A small robot arm swings at the shoulder on this shaft. It runs through four ball bearings of 4 mm bore. Two sit in fixed uprights, their inner faces 44.5 mm apart and each 4 mm wide; the other two carry a free-running pulley between them. Outside each upright's bearing stands a loose spacer, 2 mm long, and the shaft must be kept from sliding out past the spacers. A drive belt pulls down with up to 250 N, 9.1 mm inside the middle of one upright's bearing. The shaft goes in last, by hand, with everything else already in place, and must come out again for repairs. Each year takes ten.

Pressing a shaft through four small bearings would load their balls, so this one has to slide. It is ground to 3.99 mm, 0.01 mm under the bores, with a 0.4 mm chamfer at each end to find its way in.

The bearing middles are 48.5 mm apart. Treating the shaft as a plain beam, 250 N at 9.1 mm from one of them bends it with 250 x 9.1 x 39.4 / 48.5 = 1,850 N mm. That is about 295 MPa in a 3.99 mm round, which hardened shafting takes easily.

The stock is sawn from 4.2 mm bar, faced, grooved, hardened and ground. Two grooves, 0.7 mm wide and 3.2 mm in diameter, take standard E-clips just outside the spacers. They lie beyond the bearings, where nothing bends the shaft. Its length is 99 mm; the ends run on 23.1 and 17.6 mm past the grooves, which the bearings don't need.

The part in build123d (millimetres):

```python
"""Shoulder shaft."""

from build123d import *

PLAY = 0.2  # from an upright's outer face, where its spacer ends, to the groove
SLIP = 0.01
LEAD_IN = 0.4
B684 = (4, 5.6, 9, 4)
E_CLIP, E_GROOVE = (3.2, 7, 0.6), 0.7  # DIN 6799: bore, outside, thickness; its groove's width
NEAR_UPRIGHT_Y, FAR_UPRIGHT_Y = (-26, -20), (24.5, 30.5)
SHAFT_D = B684[0] - SLIP
SHAFT_Y = (-50, 49)
E_CLIPS_Y = (NEAR_UPRIGHT_Y[0] - PLAY - E_GROOVE, FAR_UPRIGHT_Y[1] + PLAY)
UP = (Align.CENTER, Align.CENTER, Align.MIN)
CUT = Mode.SUBTRACT


def disc(d, z0, z1, mode=Mode.ADD, at=(0, 0), d1=None):
    with Locations((*at, z0)):
        if d1:
            Cone(d / 2, d1 / 2, z1 - z0, align=UP, mode=mode)
        else:
            Cylinder(d / 2, z1 - z0, align=UP, mode=mode)


with BuildPart() as shaft:
    disc(SHAFT_D, 0, SHAFT_Y[1] - SHAFT_Y[0])
    chamfer(shaft.edges().filter_by(GeomType.CIRCLE), LEAD_IN)
    for z in [y - SHAFT_Y[0] for y in E_CLIPS_Y]:  # grooves for DIN 6799 clips
        disc(SHAFT_D, z, z + E_GROOVE, CUT)
        disc(E_CLIP[0], z, z + E_GROOVE)

result = shaft.part
```
